Steel coils hang by their eye on the beams of a turnstile, two rails to a beam, and are drawn off along them. Each rail needs a renewable running surface: four per turnstile, 160 a year.

- Coils: 508 mm bore, up to 300 kg, which puts up to 1.9 kN on each rail. The inner wrap must not be scored.
- Rail: a sloping steel face, at least 60 mm wide, at 30 degrees to the level. It runs from 140 to 1,030 mm along the beam.
- Fixings: M8 threads along the rail's middle, on one of the two beams 60 mm below its face, at 170, 375, 530, 730, 875 and 1,000 mm along the beam.
- Nothing may stand up into the coil's path.
- Oil is present; other lubrication isn't wanted.

The strip should wear, not the coil, so it must be softer than steel and slide without grease. Brass C360 does that, comes as flat bar and drills cleanly. I saw 60 x 15 mm bar to 885 mm, which fills the rail but for 5 mm at the tip.

A flat strip inside a round bore touches at an edge. Across 60 mm the bore curves away by 254 - √(254² - 30²) = 1.8 mm, so the middle of a new strip isn't loaded, and that is where the screws go. Their 90 degree countersinks are 18 mm wide and 4.5 mm deep, which leaves 10.5 mm of brass under the heads. The heads lie flush, so the edges can wear by √(254² - 9²) - √(254² - 30²) = 1.6 mm before a coil may reach their steel rims and be scored. A strip must be changed once an edge is down from 15 to 13.5 mm.

The six 9 mm holes follow the rail's threads. A worn strip is changed with one key.

The model, in build123d:

```python
"""Wear strip, face up. x runs from its inner end, which lies 140 mm along the beam."""

from build123d import *

CLEAR = {5: 5.5, 6: 6.6, 8: 9, 10: 11, 12: 13.5, 14: 15.5, 16: 16.5, 20: 25}
SINK = {8: 18, 10: 22.4}  # ISO 10642 countersinks
STRIP = (885, 60, 15)
STRIP_SCREWS = (30, 235, 390, 590, 735, 860)

with BuildPart() as piece:
    Box(*STRIP, align=(Align.MIN, Align.CENTER, Align.MIN))
    with Locations(*[(x, 0, STRIP[2]) for x in STRIP_SCREWS]):
        CounterSinkHole(CLEAR[8] / 2, SINK[8] / 2, counter_sink_angle=90)

result = piece.part
```
